A table-top air pump unit needs its upper shell. Heights are from the table, x and y from the unit's centre. The lower shell's rim is 135 x 115 mm with 28 mm corners, at height 28, with a tongue 1.3 mm wide and 1.5 mm high set 1.7 mm in. Its four towers at (±50, ±40) end at 41 and pass 2.9 mm screws. A board 1.6 mm thick, with holes at (±38, ±30), has its underside at 44.9. A panel of 119 x 99 x 2 mm with 20 mm corners finishes the top at 57, over a 52 x 21 mm display at (0, 13). A cell 18.6 mm across, with its axis at x = 52.5 and height 15.3, is held down through 3 mm foam at y = ±19. An 11.4 mm air socket sits in the rim at the middle of the -y side, and a 10 x 4.6 mm charging socket, lying flat, at the middle of the +x side, both centred at height 28. It must survive a fall from a table. Volume: 20,000 a year.

I mould the shell in ABS with 3 mm walls, for the fall, and part it at the rim. Everything inside hangs from the ceiling and is drawn straight down, and the two sockets sit in half-round notches at the rim, so the shell needs no slides.

The top has a recess 2 mm deep with 0.3 mm of play round the panel, and 2.5 mm of wall beneath it, opened only for the display.

Four bosses come down to height 41 to meet the towers, and four smaller ones to 46.5 to seat the board. Their pilots take tapping screws.

Two posts reach down to the cell. Each is a cross of thin ribs, because a solid post would sink the surface above. They end 2.1 mm from the cell and squeeze the foam by 30%.

A rebate takes the tongue with 0.3 mm of play, and the outside has 4° of draft.

The model, in CadQuery:

```python
"""Upper housing."""

import cadquery as cq

SOCKET_D = 11.4
CASE_L, CASE_W, CASE_H, CASE_R, CASE_WALL, CASE_DRAFT, CASE_EDGE = 135, 115, 57, 28, 3, 4, 5.5
FOOT_H = 2
SPLIT_Z = 28  # the halves meet here, and the sockets are centred at this height
FLOOR_Z = FOOT_H + CASE_WALL
TONGUE_W, TONGUE_H = 1.3, 1.5
CASE_PLAY, SEAT_PLAY = 0.3, 0.15  # a side: round tongue and panel, and round the sockets in their notches
WINDOW_L, WINDOW_W, WINDOW_R, WINDOW_T = 119, 99, 20, 2
CEILING_Z = CASE_H - WINDOW_T - 2.5
DISPLAY_AT, DISPLAY_OPENING = (0, 13), (52, 21)
TOWERS = [(sx * 50, sy * 40) for sx in (-1, 1) for sy in (-1, 1)]
TOWER_Z = 41
RIB_T, RIB_DRAFT = 1.2, 0.5
BOARD_T = 1.6
BOARD_Z = 44.9
BOARD_HOLES = [(sx * 38, sy * 30) for sx in (-1, 1) for sy in (-1, 1)]
FOAM_SQUEEZE = 0.3
CELL_X = 52.5
CELL_D = 18.6
CELL_Z = FLOOR_Z + 1 + CELL_D / 2
CELL_YS = (-19, 19)  # at each, a post presses a foam pad onto the cell
PAD_T = 3
PAD_L = 10
POST_L = 11
POST_W = 8
USB_W = 10
USB_H = 4.6
SMALL_SCREW, CASE_SCREW = 2.2, 2.9  # pan-head tapping screws, in pilots of 0.8 d


def oblong(length, width, radius):
    return cq.Sketch().rect(length, width).vertices().fillet(radius)


def case_outline(inset=0.0):
    """The case's outline, placed where the halves meet."""
    outline = oblong(CASE_L - 2 * inset, CASE_W - 2 * inset, CASE_R - inset)
    return cq.Workplane("XY", origin=(0, 0, SPLIT_Z)).placeSketch(outline)


def case_room():
    return (
        case_outline(CASE_WALL)
        .extrude(CEILING_Z - SPLIT_Z, taper=CASE_DRAFT)
        .faces(">Z")
        .edges()
        .fillet(CASE_EDGE - CASE_WALL)
    )


def case_notches(reach=2 * CASE_WALL):
    """Seats of the air socket and the charging socket, half in each housing."""
    air = (
        cq.Workplane("XZ", origin=(0, 1.5 * CASE_WALL - CASE_W / 2, SPLIT_Z))
        .circle(SOCKET_D / 2 + SEAT_PLAY)
        .extrude(reach)
    )
    charging = (
        cq.Workplane("YZ", origin=(CASE_L / 2 - 1.5 * CASE_WALL, 0, SPLIT_Z))
        .slot2D(USB_W + 2 * SEAT_PLAY, USB_H + 2 * SEAT_PLAY)
        .extrude(reach)
    )
    return air.union(charging)


def screw_boss(screw, end):
    """Hangs from the upper housing's ceiling."""
    return (
        cq.Workplane("XZ")
        .polyline([
            (0.4 * screw - 0.08, CEILING_Z + 1),
            (0.4 * screw + 0.05, end + 0.5),
            (0.5 * screw, end),
            (1.1 * screw, end),
            (1.1 * screw + 0.2, CEILING_Z + 1),
        ])
        .close()
        .revolve(360, (0, 0), (0, 1))
    )


def board_pilots():
    """The board screws' holes go on into the ceiling."""
    return (
        cq.Workplane("XY", origin=(0, 0, CEILING_Z))
        .pushPoints(BOARD_HOLES)
        .circle(0.4 * SMALL_SCREW - 0.08)
        .extrude(1)
    )


def cell_post(y):
    """A cross of ribs that hangs from the ceiling and presses a pad onto the cell."""
    top = cq.Workplane("XY", origin=(CELL_X, y, CEILING_Z + 0.5))
    drop = CELL_Z + CELL_D / 2 - CEILING_Z
    along = top.rect(POST_L, RIB_T + 0.4).extrude(drop, taper=RIB_DRAFT)
    across = top.rect(RIB_T + 0.4, POST_W).extrude(drop, taper=RIB_DRAFT)
    pad = (
        cq.Workplane("XZ", origin=(CELL_X, y, CELL_Z))
        .circle(CELL_D / 2 + PAD_T * (1 - FOAM_SQUEEZE))
        .extrude(PAD_L / 2, both=True)
    )
    return along.union(across).cut(pad)


def case_rebate():
    """Takes the lower housing's tongue."""
    return case_outline(CASE_WALL - TONGUE_W - CASE_PLAY).extrude(TONGUE_H + CASE_PLAY)


window = (
    cq.Workplane("XY", origin=(0, 0, CASE_H))
    .placeSketch(oblong(WINDOW_L + 2 * CASE_PLAY, WINDOW_W + 2 * CASE_PLAY, WINDOW_R + CASE_PLAY))
    .extrude(-WINDOW_T)
)
display = (
    cq.Workplane("XY", origin=(*DISPLAY_AT, CASE_H))
    .placeSketch(oblong(*DISPLAY_OPENING, 1))
    .extrude(CEILING_Z - CASE_H)
)

housing = (
    case_outline()
    .extrude(CASE_H - SPLIT_Z, taper=CASE_DRAFT)
    .faces(">Z")
    .edges()
    .fillet(CASE_EDGE)
    .cut(case_room())
    .cut(case_rebate())
    .cut(case_notches())
    .cut(window)
    .cut(display)
)
for x, y in TOWERS:
    housing = housing.union(screw_boss(CASE_SCREW, TOWER_Z).translate((x, y, 0)))
for x, y in BOARD_HOLES:
    housing = housing.union(screw_boss(SMALL_SCREW, BOARD_Z + BOARD_T).translate((x, y, 0)))
housing = housing.cut(board_pilots())
for y in CELL_YS:
    housing = housing.union(cell_post(y))

result = housing
```
